After each use, a small belt lever on a sewing stand must swing back through 70° and stay against its stop. The spring has to hold it there with at least 40 N mm and ask for no more than 200 N mm at full swing. It fits round an 11.5 mm iron spigot on the pivot, between a flat face and the lever's hub 6.5 mm above it. Measured from the pivot, the face has a 1.5 mm hole, 6 mm deep, 7 mm forward and 7.3 mm inboard. The lever has a 6 mm peg, 3 mm behind and 19 mm inboard, that reaches down to 2.5 mm above the face. It works a few times a day in a dry room, and 20,000 are needed yearly.

The motion is a rotation about a spigot, so a torsion coil fits it directly. It is wound from 1 mm spring steel wire and blackened.

With the lever at rest, the coil has a mean diameter of 14.6 mm and 3.87 turns, which gives 206,000 / (64 × 14.6 × 3.87) = 57 N mm per radian. Fitted with 50° of preload, it holds the lever with 50 N mm; after another 70° it gives 119 N mm. The wire then sees 119 / 0.098 = about 1,200 MPa, before allowing for its curvature.

The left-hand coil winds shut as the lever swings. Its inside closes from 13.6 to 12.9 mm and stays clear of the spigot. At a pitch of 1.2 mm it stands 5.6 mm high, under the hub's 6.5 mm.

One end is bent down 5 mm into the hole. Its 2 mm bend starts 1.4 mm below the face, so in a plain hole the wire would run 0.4 mm into the sharp edge. The designer of the dress guard, which has the hole, is asked to countersink its mouth to 3.2 mm at 90°, which clears the bend.

The other runs out straight for 20 mm along the peg. Wound to its fitted shape, the spring would not hold the lever at all. So it is wound with the straight leg 50° further back, anticlockwise seen from the hub, which makes 3.73 turns at a mean diameter of 15.1 mm. The program draws it in this free shape; the leg is turned through those 50° when the lever is fitted.

The part in CadQuery (millimetres):

```python
"""Shifter spring, drawn free, as wound: fitted, with the lever at rest, its upper leg stands 50 degrees further clockwise, seen from above. The origin is on the coil's axis, in the flat face."""

from math import acos, cos, degrees, radians, sin
import cadquery as cq

STOP_X = (-12, -2.5)
LOBE_L, LOBE_W = 19, 11
PEG_D = 6
WIRE = 1
COIL_R = 7.3  # fitted, with the lever at rest
COIL_PITCH = 1.2
COIL_TURNS = 4
SPRING_LEGS = (5, 7, 20)
SPRING_BEND = 2  # needs the hole's mouth countersunk to 3.2 mm at 90 degrees
PRELOAD = 50  # degrees


def polar(radius, angle):
    return cq.Vector(radius * cos(radians(angle)), radius * sin(radians(angle)), 0)


PEG_AT = cq.Vector(STOP_X[1] + LOBE_W / 2, LOBE_L, 0)
SPRING_Z = WIRE / 2 + 0.1
FITTED_END = degrees(acos(PEG_AT.x / PEG_AT.Length) + acos((COIL_R + (PEG_D - 0.35 + WIRE) / 2) / PEG_AT.Length))  # where the upper leg leaves the fitted coil
FITTED_SWEEP = 360 * COIL_TURNS + 90 - FITTED_END
SPRING_END, SPRING_SWEEP = FITTED_END + PRELOAD, FITTED_SWEEP - PRELOAD  # the same, as wound
FREE_R = COIL_R * FITTED_SWEEP / SPRING_SWEEP  # the same length of wire in fewer turns
SPRING_AT = cq.Vector(-SPRING_LEGS[1], FREE_R, 0)
SPRING_TOP = polar(FREE_R, SPRING_END) + cq.Vector(0, 0, SPRING_Z + COIL_PITCH * SPRING_SWEEP / 360)
SPRING_TIPS = (SPRING_AT - cq.Vector(0, 0, SPRING_LEGS[0]), SPRING_TOP + polar(SPRING_LEGS[2], SPRING_END - 90))

lift = cq.Vector(0, 0, SPRING_Z)
lower_leg = (
    cq.Workplane("XZ", origin=(0, FREE_R, 0))
    .moveTo(SPRING_AT.x, -SPRING_LEGS[0])
    .lineTo(SPRING_AT.x, SPRING_Z - SPRING_BEND)
    .tangentArcPoint((SPRING_AT.x + SPRING_BEND, SPRING_Z), relative=False)
    .lineTo(0, SPRING_Z)
    .wire()
    .val()
)
coil = cq.Wire.makeHelix(
    COIL_PITCH, SPRING_TOP.z - SPRING_Z, FREE_R, center=lift, lefthand=True
).rotate(cq.Vector(0, 0, 0), cq.Vector(0, 0, 1), 90)
upper_leg = cq.Edge.makeLine(SPRING_TOP, SPRING_TIPS[1])
path = cq.Wire.assembleEdges([*lower_leg.Edges(), *coil.Edges(), upper_leg])

spring = (
    cq.Workplane("XY", origin=SPRING_TIPS[0].toTuple())
    .circle(WIRE / 2)
    .sweep(cq.Workplane(obj=path), transition="transformed")
)

result = spring
```
